A petal of 0.1 mm PET film has a slit 0.15 wide on its centre line, from height 33.2 down to 16.6 above the bench. Above the slit is a small hole where two creases meet, and the film round it is strained hard each time the petal snaps. Your part has to join the slit's two edges for good, without relying on glue near that hole.

It lies on the film's outer face, under a clamp strip that is 2.4 wide from height 16.8 to 30.3 and narrows from there to 0.9 at height 33.3. Two 0.8 studs of the clamp strip pass through at heights 27.8 and 18.8. Beyond the clamp strip the film must curl freely, and the whole stack should stay thin. Fifteen are needed a year.

The joint has to be as strong as the film, so I use the same 0.1 PET and weld it on by ultrasound. Like materials fuse, and the joint hangs on no glue at the hole. The laser cuts the strip flat, and it needs no bending.

Its outline is the clamp strip's: 2.4 wide, narrowing to 0.9 at the nose. Any wider, and it would stiffen the film where that must curl. It is 16.5 long and covers the slit almost from end to end.

This width gives laps of 1.1 a side, or 11 thicknesses of film. At the nose 0.37 a side is left, or 3.7 thicknesses. That is the joint's weakest place, and the one to watch when a first petal is cycled.

Two 1.0 holes let the 0.8 studs through with room to line up.

The model, in build123d:

```python
"""Seam strip. Lying flat, y being the height above the bench. It is no wider than the clamp strip, and so doesn't stiffen the film beyond it."""

from build123d import *

FILM = 0.1
VERTEX_Z = 33.8
STUD_DROPS, STUD_HOLE = (6, 15), 1  # the clamp strip's two studs pass the film so far under the vertex, where the creases meet
POST_W = 2.4
NOSE_W, NOSE_L = 0.9, 3  # the strip tapers with the clamp strip, which holds the film close to the vertex
NOSE_Z = VERTEX_Z - 0.5
STRIP_FROM = 16.8


def tapered(bottom):
    """The outline shared with the clamp strip, from bottom to its nose."""
    half = [(POST_W / 2, bottom), (POST_W / 2, NOSE_Z - NOSE_L), (NOSE_W / 2, NOSE_Z)]
    return [*half, *[(-x, z) for x, z in reversed(half)]]


with BuildPart() as strip:
    with BuildSketch():
        Polygon(*tapered(STRIP_FROM), align=None)
        with Locations(*[(0, VERTEX_Z - drop) for drop in STUD_DROPS]):
            Circle(STUD_HOLE / 2, mode=Mode.SUBTRACT)
    extrude(amount=FILM)

result = strip.part
```
